The petrol tank of a mower engine is made in two halves, and this is the upper one. It should hold at least 0.25 L below the neck. Positions are x, y from the crankshaft's axis; heights are from the joint between the halves.

The lower half's outside follows (108, -94), (153, -94), (167, 32), (152, 104), (108, 104), with corners rounded by 10, 12, 90, 14 and 10 mm in that order. Its rim runs from 2.5 mm inside that line to 2 mm outside it.

Two shoulder bolts, 8 mm across and 4 mm high, stand on a steel plate at height 0, at (98, -58) and (98, 62). They carry the tank.

The filler neck's axis is at (130, -63) and its top at 71.3 mm. The cap slips over 38 mm and presses a gasket on a ring 32 to 34 mm across. Below the cap a bar, 29.2 × 9.2 × 1.9 mm with corners rounded by 2 mm, drops in and locks with a quarter turn, its upper face then 2.5 mm below the neck's top.

Expect petrol, sun and vibration. We build 200,000 tanks a year.

Petrol and knocks suit HDPE, which also welds well. Some 2% of carbon black guards it from the sun. Injection moulding forms the neck's locking details, and a hot plate joins the halves. The rim is 3 mm thick and spreads 2 mm outward, which makes the weld 4.5 mm wide with the 2.5 mm wall.

The roof is 38 mm above the joint. Some 8,980 mm² inside times 35.8 mm gives about 0.31 L after draft.

The neck is closed by a 2.5 mm lip with a 24 mm hole and a slot for the bar. The slot ends at 30.4 mm across, inside the gasket's ring, so it cannot leak past the seal. Under the lip, ramps draw the bar tight and stops end its turn.

Two lugs, 4 mm thick, match the bolts' shoulders, so the bolts do not crush the plastic. Two round holes of 8.9 mm would leave 0.9 mm over the 120 mm between the bolts. That covers moulding tolerance but not swelling: petrol makes HDPE grow by 1 to 2%, here 1.2 to 2.4 mm. So only the hole at (98, -58) is round. The one at (98, 62) is a slot, 8.9 mm wide and 14 mm long in y, which leaves the shoulder 3 mm each way. Two gussets tie each lug to the wall.

The model, in FreeCAD:

```python
"""Tank top. The joint between the halves lies at z = PLATE_TOP, 45.66 mm, not at 0."""

import math

import FreeCAD as App
import Part
from FreeCAD import Vector

PLATE_Z = 43
PLATE_T = 2.66
PLATE_TOP = PLATE_Z + PLATE_T
TANK_BOLTS = [(98, -58), (98, 62)]
WALL = 2.5
TANK = [(108, -94, 10), (153, -94, 12), (167, 32, 90), (152, 104, 14), (108, 104, 10)]
TANK_TOP = 84
NECK = (130, -63)
NECK_D = 38
NECK_TOP = 117
UNDER_LIP = NECK_TOP - WALL
UP = Vector(0, 0, 1)


def corner_arcs(corners, by):
    """The arcs at an outline's corners (x, y, radius), counterclockwise, moved outward."""
    arcs = []
    for i, (x, y, r) in enumerate(corners):
        x0, y0, _ = corners[i - 1]
        x1, y1, _ = corners[(i + 1) % len(corners)]
        n0 = Vector(y - y0, x0 - x, 0).normalize()
        n1 = Vector(y1 - y, x - x1, 0).normalize()
        centre = Vector(x, y, PLATE_TOP) - (n0 + n1) * (r / (1 + n0.dot(n1)))
        start = math.degrees(math.atan2(n0.y, n0.x))
        turn = math.degrees(n0.getAngle(n1))
        arcs.append(Part.makeCircle(r + by, centre, UP, start, start + turn))
    return arcs


def first(edge):
    return edge.valueAt(edge.FirstParameter)


def last(edge):
    return edge.valueAt(edge.LastParameter)


def outline_face(arcs):
    edges = []
    for i, arc in enumerate(arcs):
        edges += [Part.makeLine(last(arcs[i - 1]), first(arc)), arc]
    return Part.Face(Part.Wire(edges))


def rim_section(foot, out, height, taper, rounding, width):
    """The upright section of a tapered rim, with its top outer edge rounded."""

    def at(d, z):
        return foot + out * d + UP * z

    lean = math.radians(taper)
    z = height - rounding
    d = -(rounding + z * math.sin(lean)) / math.cos(lean)
    wall_end = at(d + rounding * math.cos(lean), z + rounding * math.sin(lean))
    top_start = at(d, height)
    edges = [Part.makeLine(foot, wall_end)]
    if rounding:
        half = (lean + math.pi / 2) / 2
        middle = at(d + rounding * math.cos(half), z + rounding * math.sin(half))
        edges.append(Part.Arc(wall_end, middle, top_start).toShape())
    edges += Part.makePolygon([top_start, at(-width, height), at(-width, 0), foot]).Edges
    return Part.Face(Part.Wire(edges))


def tapered(corners, by, height, taper, rounding=0):
    """A rounded outline drawn up from PLATE_TOP, narrowing by taper degrees."""
    # the rim reaches 1 mm further in than its taper and rounding
    lean = math.radians(taper)
    width = 1 + (rounding + (height - rounding) * math.sin(lean)) / math.cos(lean)
    core = outline_face(corner_arcs(corners, by - width)).extrude(UP * height)
    arcs = corner_arcs(corners, by)
    rim = []
    for i, arc in enumerate(arcs):
        foot = first(arc)
        centre = arc.Curve.Center
        out = (foot - centre).normalize()
        section = rim_section(foot, out, height, taper, rounding, width)
        turn = math.degrees(arc.LastParameter - arc.FirstParameter)
        rim.append(section.extrude(last(arcs[i - 1]) - foot))
        rim.append(section.revolve(centre, UP, turn))
    return core.multiFuse(rim).removeSplitter()


def grown(by):
    """The tank's outline moved outward."""
    return outline_face(corner_arcs(TANK, by))


def tank_form(end, inset):
    return tapered(TANK, -inset, end - inset - PLATE_TOP, 2, 6 - inset)


def prism(points, along):
    return Part.Face(Part.makePolygon(points + points[:1])).extrude(along)


# the circle that the cap's bar turns in
bayonet = Part.makeCylinder(30.4 / 2, 4, Vector(*NECK, NECK_TOP - 4))


def tank_top_room():
    height = UNDER_LIP - (TANK_TOP - 4)
    radius = (NECK_D - 2 * WALL + 1) / 2
    room = tank_form(TANK_TOP, WALL).fuse(
        Part.makeCone(
            radius,
            radius - height * math.tan(math.radians(1)),
            height,
            Vector(*NECK, TANK_TOP - 4),
        )
    )
    under_lip = Vector(*NECK, UNDER_LIP)
    ramp = prism(
        [under_lip + Vector(x, 15.4, z) for x, z in [(4, 0), (10.5, 0), (4, 1.1)]],
        Vector(0, -(15.4 - 5), 0),
    ).common(bayonet)
    stop = Part.makeBox(
        13, 13.4, 2, under_lip + Vector(11.5 - 13 / 2, -11.3 - 13.4 / 2, -2)
    ).cut(Part.makeCylinder(12.6, 2, under_lip - Vector(0, 0, 2)))
    for turn in (0, 180):  # a ramp and two stops for each end of the cap's bar
        axis = Vector(*NECK, 0), UP
        room = room.fuse(ramp.rotated(*axis, turn)).cut(stop.rotated(*axis, turn))
    return room


neck_profile = [
    (0, TANK_TOP - 7),
    (NECK_D / 2 + 1.8, TANK_TOP - 7),
    (NECK_D / 2 + 1.65, TANK_TOP),
    (NECK_D / 2 + 0.55, TANK_TOP + 1.5),
    (NECK_D / 2, NECK_TOP),
    (0, NECK_TOP),
]
neck_points = [Vector(*NECK, 0) + Vector(r, 0, z) for r, z in neck_profile]
neck = Part.Face(Part.makePolygon(neck_points + neck_points[:1])).revolve(
    Vector(*NECK, 0), UP, 360
)

body = tank_form(TANK_TOP, 0).fuse(grown(2).extrude(Vector(0, 0, 3))).fuse(neck)

for x, y in TANK_BOLTS:  # lugs
    lug = [
        (x + 2.25 + i * 19.5 / 2, y + j * 26 / 2, 3)
        for i, j in [(-1, -1), (1, -1), (1, 1), (-1, 1)]
    ]
    body = body.fuse(tapered(lug, 0, 4, 1))
    slope = prism(
        [
            Vector(x - 5 + dx, y - 15, PLATE_TOP + 3.5 + dz)
            for dx, dz in [(-1, -1.2), (20, -1.2), (20, 24)]
        ],
        Vector(0, 30, 0),
    )
    t = 21 * math.tan(math.radians(1))
    for side in (-1, 1):
        gusset = (
            Part.makeWedge(
                -17 / 2, 0, -2.4 / 2, -2.4 / 2 + t, -17 / 2 + t,
                17 / 2, 21, 2.4 / 2, 2.4 / 2 - t, 17 / 2 - t,
            )
            .rotated(Vector(0, 0, 0), Vector(1, 0, 0), 90)
            .translated(Vector(x + 3.5, y + side * 11, PLATE_TOP + 3))
            .common(slope)
        )
        body = body.fuse(gusset)

body = body.cut(tank_top_room())
body = body.cut(Part.makeCylinder(8.9 / 2, 4, Vector(*TANK_BOLTS[0], PLATE_TOP)))

# a slot, as petrol makes the tank grow along y
slot_r = 8.9 / 2
bolt = Vector(*TANK_BOLTS[1], PLATE_TOP)
reach = Vector(0, 14 / 2 - slot_r, 0)
back = Part.makeCircle(slot_r, bolt + reach, UP, 0, 180)
front = Part.makeCircle(slot_r, bolt - reach, UP, 180, 360)
slot = Part.Wire(
    [
        back,
        Part.makeLine(last(back), first(front)),
        front,
        Part.makeLine(last(front), first(back)),
    ]
)
body = body.cut(Part.Face(slot).extrude(Vector(0, 0, 4)))
body = body.cut(Part.makeCylinder(24 / 2, WALL, Vector(*NECK, UNDER_LIP)))

# bayonet slots, inside the gasket's sealing line
slots = Part.makeBox(
    10, 32, WALL, Vector(*NECK, UNDER_LIP) - Vector(10 / 2, 32 / 2, 0)
).common(bayonet)

result = body.cut(slots).removeSplitter()
Part.show(result)
```
